Air from a robot vacuum's blower must be quietened and led sideways to the vents, away from the roller's room. Measured with x to the right, y forward and z up from the floor, the blower's snout ends at x = 44 and fills y = -6 to 13 and z = 44 to 58.5, with a mouth of 16 x 11.5 mm; the air has to leave toward +x behind y = -18, and a flat deck closes the space at z = 70.3. The part must stay clear of a blower ear at y = 17.5, a chassis wall at y = -42, a wheel cover at x = 89 (which reaches back to y = -33 and up to z = 59.5, so that air can pass over and behind it) and a roller head that rises to z = 43.8, has to hold a 6 mm layer of open-cell foam across the flow, and is needed 100,000 times a year.

Slow air makes less noise and loses less pressure in foam, so this duct fills nearly all the room between its neighbours: 46.2 x 58.7 mm, and from z = 44.4 up to the deck. It is an open ABS tray with 1.6 mm walls, welded to the deck, which is its roof. The weld is ultrasonic, and a flat rim would give the horn no ridge to melt, so the joint would be patchy. The rim therefore has a ridge 0.6 mm wide and 0.45 mm high along its middle, which stops only at the exit. The ridge's section of 0.15 mm², spread over the 1.6 mm wall, makes a layer 0.1 mm thick, so the rim itself stands that much below the deck to leave room for the melt.

The foam stands across the whole section, 43 x 24.3 mm. That is 1,045 mm² against 184 mm² at the snout's mouth, so the air passes it at under a fifth of its speed. Two posts behind the foam keep the flow from pushing it into the exit.

A notch in the left wall straddles the snout, with 0.3 mm above it and 0.35 to 0.5 mm at each side, so the tray can be lowered over the blower together with the deck. The exit is a second notch, 20.7 mm long and open to the top. The mould halves shut off in both notches, so no slide is needed.

The part in CadQuery (millimetres):

```python
"""Exhaust duct. A tray that straddles the blower's snout and leads its air through the muffler, and out over and behind the wheel cover; the shell's deck is its roof."""

import cadquery as cq

RIB_DRAFT = 0.6
PLAY = 0.3  # between mouldings that pass each other
ROOF_Z = 70.3
FAN_Z = (44, 58.5)
SNOUT_X, SNOUT_Y = 44, (-6, 13)
EXHAUST_X = (42.4, 88.6)
EXHAUST_Y = (-41.9, 16.8)
EXHAUST_Z = 44.4
EXHAUST_WALL = 1.6
EXIT_Y = -18.6
DIRECTOR, MELT = (0.6, 0.45), 0.1  # the ridge on the rim, and the gap under the deck that the melted ridge fills


def rect(x0, x1, y0, y1, z, r=0):
    sketch = cq.Sketch().rect(x1 - x0, y1 - y0)
    if r:
        sketch = sketch.vertices().fillet(r)
    return cq.Workplane("XY", origin=((x0 + x1) / 2, (y0 + y1) / 2, z)).placeSketch(sketch)


def exhaust_outline(z, grow=0):
    return rect(EXHAUST_X[0] - grow, EXHAUST_X[1] + grow, EXHAUST_Y[0] - grow, EXHAUST_Y[1] + grow, z, max(2.4 + grow, 0.4))


def snout_notch():
    outline = rect(EXHAUST_X[0] - 1, SNOUT_X + PLAY, SNOUT_Y[0] - 0.5, SNOUT_Y[1] + 0.5, EXHAUST_Z)
    return outline.extrude(FAN_Z[1] + PLAY - EXHAUST_Z, taper=RIB_DRAFT)


def exit_notch():
    """Starts above the ridge, so that it cuts this too."""
    top = ROOF_Z + DIRECTOR[1]
    outline = rect(EXHAUST_X[1] - 4, EXHAUST_X[1] + 1, EXHAUST_Y[0] + 2.6, EXIT_Y, top)
    return outline.extrude(EXHAUST_Z + EXHAUST_WALL - top, taper=RIB_DRAFT)


(x0, x1), (wide, high), rim = EXHAUST_X, DIRECTOR, ROOF_Z - MELT

duct = exhaust_outline(rim).extrude(EXHAUST_Z - rim, taper=RIB_DRAFT)
duct = duct.cut(exhaust_outline(rim, -EXHAUST_WALL).extrude(EXHAUST_Z + EXHAUST_WALL - rim, taper=RIB_DRAFT))

# as moulded; the horn melts it
ridge = (
    exhaust_outline(rim, (wide - EXHAUST_WALL) / 2)
    .extrude(high, taper=30)
    .cut(exhaust_outline(rim, (-wide - EXHAUST_WALL) / 2).extrude(high, taper=-30))
)
duct = duct.union(ridge)

for x in (x0 + 1, x1 - 4):  # the muffler leans on these
    rib = rect(x, x + 3, EXIT_Y + 0.4, EXIT_Y + 2, EXHAUST_Z + 1)
    duct = duct.union(rib.extrude(ROOF_Z - 4 - (EXHAUST_Z + 1), taper=RIB_DRAFT))

result = duct.cut(snout_notch()).cut(exit_notch())
```
